This closes a toy's small greased gearbox from above and holds the upper ends of two gear pins. Datum: output axis at the joint with the lower case, z up.

- Steel pins, ISO 2338, 2 x 16 mm with ±0.5 on the length, stand in blind holes of the lower case from z −0.7 and so end at z 15.3 ± 0.5: A at (−1.8, 17.2), B at (8.4, 11.8).
- Acetal gears on them: wheels of radius 9.3 up to z 3.5 on A and 7.2 on B, and above these their pinions, of radius 3.1 and 3.6, with tops at z 7.8 and 13.0.
- Output gear: radius 11.9, to z 12.4. Its clutch: radius 7.4 to z 24.9, then a turning neck of radius 5.2 that leaves through the top and ends at z 27.4.
- Locating lip of the lower case: 0.8 high, radii 12.9 about the output, 10.1 about each pin, 5.7 about (−12, 12).
- Screws, 2.3 mm, from above: (−10.5, −13), (19.6, −1), (−15.5, 24.5).
- Above: bosses 4.6 across at (±12, 0) down to z 21.8; a roof at z 29.

The teeth push pin B sideways with up to 17 N. 100,000 a year.

The gears are acetal and may touch this case with their end faces, so I mould it in PA6: unlike plastics rub better.

The wall is 1.2 mm and follows the lip's outline 0.1 mm outside it, which locates the case. The roof lies at z 15.4. Over the clutch a tower of 18.8 mm, drafted 1 degree, rises to z 26.6 and passes between the two bosses above. The neck turns in an 11.2 mm opening with 0.4 mm to spare; this case is no bearing for the shaft.

From the roof two 4.2 mm bosses reach down to 0.2 mm over each gear, so they also keep the gears on their pins. The seats are 2.04 mm with a wide lead-in, since the pins must find them unseen: A 7.3 mm before the case closes, B 2.1 mm before. The shortest pin B, 15.5 mm with a 0.35 mm chamfer, has 0.65 mm of full seat: at most 17 / (2 × 0.65) = 13 MPa, and even moist PA6 yields only near 40. The longest pin reaches z 15.8, so seats that ended level with the roof, at z 15.4, would hold the joint open by 0.4 mm. They therefore end at z 15.9, and small caps on the roof, up to z 17.0, close them with 1.1 mm over the pins' ends. Three 1.4 mm ears take the screws.

The model, in build123d:

```python
"""Upper gear case. Its joint, z 0 in the brief, lies at CASE_Z = 34.6 here. The clutch's neck passes it with 0.4 to spare: it is no bearing for the shaft."""

import math
from build123d import *

ARC = "arc"                     # marks the middle point of an arc in an outline
DRAFT = 1.0
RIB_DRAFT = 0.6
WALL = 1.4
CLEAR_D = 2.5
MODULE = 0.5
PINION_T, FIRST_T, SECOND_T, OUTPUT_T = 10, (36, 10), (36, 12), 46
MOTOR_AT = (-12, 12)
FIRST_GEAR_WAY = 27
CASE_Z, CASE_TOP, CASE_TOWER = 34.6, 50, 61.2
FIRST_Z = 35.6
SECOND_Z = 39.3
PIN_Z = 33.9
FIRST_H = 6.8
SECOND_H = 8.3
CASE_SCREWS = [(-10.5, -13), (19.6, -1), (-15.5, 24.5)]
NECK_R = 5.2
TOP = Plane.XY
FRONT = Plane.XZ
CUT = Mode.SUBTRACT


def tan(degrees):
    return math.tan(math.radians(degrees))


def polar(r, degrees, about=(0, 0)):
    return about[0] + r * math.cos(math.radians(degrees)), about[1] + r * math.sin(math.radians(degrees))


def edges_of(points, level=0):
    spots, edges = [Vector(p[0], p[1], level) for p in points], []
    for i, p in enumerate(points):
        j, k = (i + 1) % len(points), (i + 2) % len(points)
        if len(p) == 2:
            edges.append(Edge.make_three_point_arc(spots[i], spots[j], spots[k]) if len(points[j]) == 3 else Edge.make_line(spots[i], spots[j]))
    return edges


def outline(points, level=0, on=TOP):
    return Wire(edges_of(points, level)).moved(on.location)


def inset(points, by):
    """The outline moved in by so much all round."""
    if not by:
        return points
    turn = math.copysign(1, sum(a[0] * b[1] - b[0] * a[1] for a, b in zip(points, [*points[1:], points[0]])))
    edges, moved, k = edges_of(points), [], -1
    inward = lambda edge, t: Vector(0, 0, turn).cross(edge.tangent_at(t))
    for p in points:
        if len(p) == 2:
            k += 1
            a, b = inward(edges[k - 1], 1), inward(edges[k], 0)
            way = (a + b) / (1 + a.dot(b))
        else:
            way = inward(edges[k], 0.5)
            p = (*tuple(edges[k].position_at(0.5))[:2], ARC)
        moved.append((p[0] + by * way.X, p[1] + by * way.Y, *p[2:]))
    return moved


def stepped(points, levels, on=TOP):
    """A solid through the outline at each (level, inset)."""
    return Solid.make_loft([outline(inset(points, by), level, on) for level, by in levels], ruled=True)


def prism(points, a, b, on=TOP, draft=DRAFT, bevel=0):
    """The outline at level a, drawn to level b and leaning in by the draft; a bevel breaks the far edge."""
    lean = abs(b - a) * tan(draft)
    return stepped(points, [(a, 0), (b - math.copysign(bevel, b - a), lean), (b, lean + bevel)] if bevel else [(a, 0), (b, lean)], on)


def turned(profile, on=TOP, at=(0, 0), wall=0, seam=0):
    """A profile of (radius, level) revolved about the plane's normal; with a wall, the room inside it."""
    profile = [(q[0] if p[0] else 0, *q[1:]) for p, q in zip(profile, inset(profile, wall))]
    solid = Solid.revolve(Face(outline(profile, 0, FRONT)), 360, Axis.Z)
    return solid.moved(on.location * Pos(*at) * Rot(0, 0, seam))


def pin(d, at, a, b, on=TOP, draft=RIB_DRAFT, lead=0):
    """A round of diameter d at level a, drafted to level b; a lead breaks the far edge."""
    r = d / 2 - abs(b - a) * tan(draft)
    tip = [(r, b - math.copysign(lead, b - a)), (r - lead, b)] if lead else [(r, b)]
    return turned([(0, a), (d / 2, a), *tip, (0, b)], on, at, seam=37)


def boss(d, at, tip, root, on=TOP):
    """A round of diameter d at its tip, which grows toward its root."""
    return pin(d, at, tip, root, on, -RIB_DRAFT)


def tangent_way(a, b):
    """Outward direction of the straight run from round a to round b, each (u, v, radius)."""
    return math.degrees(math.atan2(b[1] - a[1], b[0] - a[0]) - math.acos((a[2] - b[2]) / math.dist(a[:2], b[:2])))


def belt_outline(rounds, by=0.0):
    """The outline of a belt laid round these rounds, so far inside it."""
    points = []
    for before, (u, v, r), after in zip(rounds[-1:] + rounds, rounds, rounds[1:] + rounds):
        start = tangent_way(before, (u, v, r))
        end = start + (tangent_way((u, v, r), after) - start) % 360
        points += [polar(r - by, start, (u, v)), (*polar(r - by, (start + end) / 2, (u, v)), ARC), polar(r - by, end, (u, v))]
    return points


def centres(a, b):
    return MODULE * (a + b) / 2


def way_to(a, b):
    return math.degrees(math.atan2(b[1] - a[1], b[0] - a[0]))


FIRST_AT = polar(centres(PINION_T, FIRST_T[0]), FIRST_GEAR_WAY, MOTOR_AT)
LAST_STEP, MIDDLE_STEP, FIRST_OUT = centres(SECOND_T[1], OUTPUT_T), centres(FIRST_T[1], SECOND_T[0]), math.hypot(*FIRST_AT)
SECOND_AT = polar(LAST_STEP, way_to((0, 0), FIRST_AT) - math.degrees(math.acos((FIRST_OUT ** 2 + LAST_STEP ** 2 - MIDDLE_STEP ** 2) / (2 * FIRST_OUT * LAST_STEP))))
CASE_ROUNDS = [(0, 0, 14.2), (*SECOND_AT, 11.4), (*FIRST_AT, 11.4), (*MOTOR_AT, 7)]
CASE_WALL = 1.2


def case_ears(low, high):
    ears = []
    for at in CASE_SCREWS:
        reach = math.dist(at, (0, 8))
        ear = [(reach - 7, -3.6), (reach, -3.6), (reach + 3.6, 0, ARC), (reach, 3.6), (reach - 7, 3.6)]
        ears.append(prism(ear, low, high, draft=0).moved(Pos(0, 8) * Rot(0, 0, way_to((0, 8), at))))
    return ears


def upper_case_body(wall=0.0):
    return prism(belt_outline(CASE_ROUNDS, wall), CASE_Z - wall, CASE_TOP - wall).fuse(pin(18.8 - 2 * wall, (0, 0), CASE_TOP - 3, CASE_TOWER - wall, draft=DRAFT))


def pin_seats():
    """They end 0.1 over the longest pin, of 16.5."""
    seat = lambda mouth: [(0, mouth - 0.3), (1.45, mouth - 0.3), (1.45, mouth), (1.02, mouth + 0.6), (1.02, PIN_Z + 16.6), (0, PIN_Z + 16.6)]
    return [turned(seat(top + 0.2), at=at, seam=37) for at, top in ((FIRST_AT, FIRST_Z + FIRST_H), (SECOND_AT, SECOND_Z + SECOND_H))]


with BuildPart() as case:
    add([upper_case_body(), *case_ears(CASE_Z, CASE_Z + WALL)])
    add(upper_case_body(CASE_WALL), mode=CUT)
    for at, top in ((FIRST_AT, FIRST_Z + FIRST_H), (SECOND_AT, SECOND_Z + SECOND_H)):
        add([boss(4.2, at, top + 0.2, CASE_TOP - 0.5), pin(4.4, at, CASE_TOP - 0.5, PIN_Z + 17.7)])
    add([*pin_seats(), pin(2 * NECK_R + 0.8, (0, 0), CASE_TOWER - 2, CASE_TOWER, draft=0)], mode=CUT)
    add([pin(CLEAR_D, at, CASE_Z, CASE_Z + WALL, draft=0) for at in CASE_SCREWS], mode=CUT)

result = case.part
```
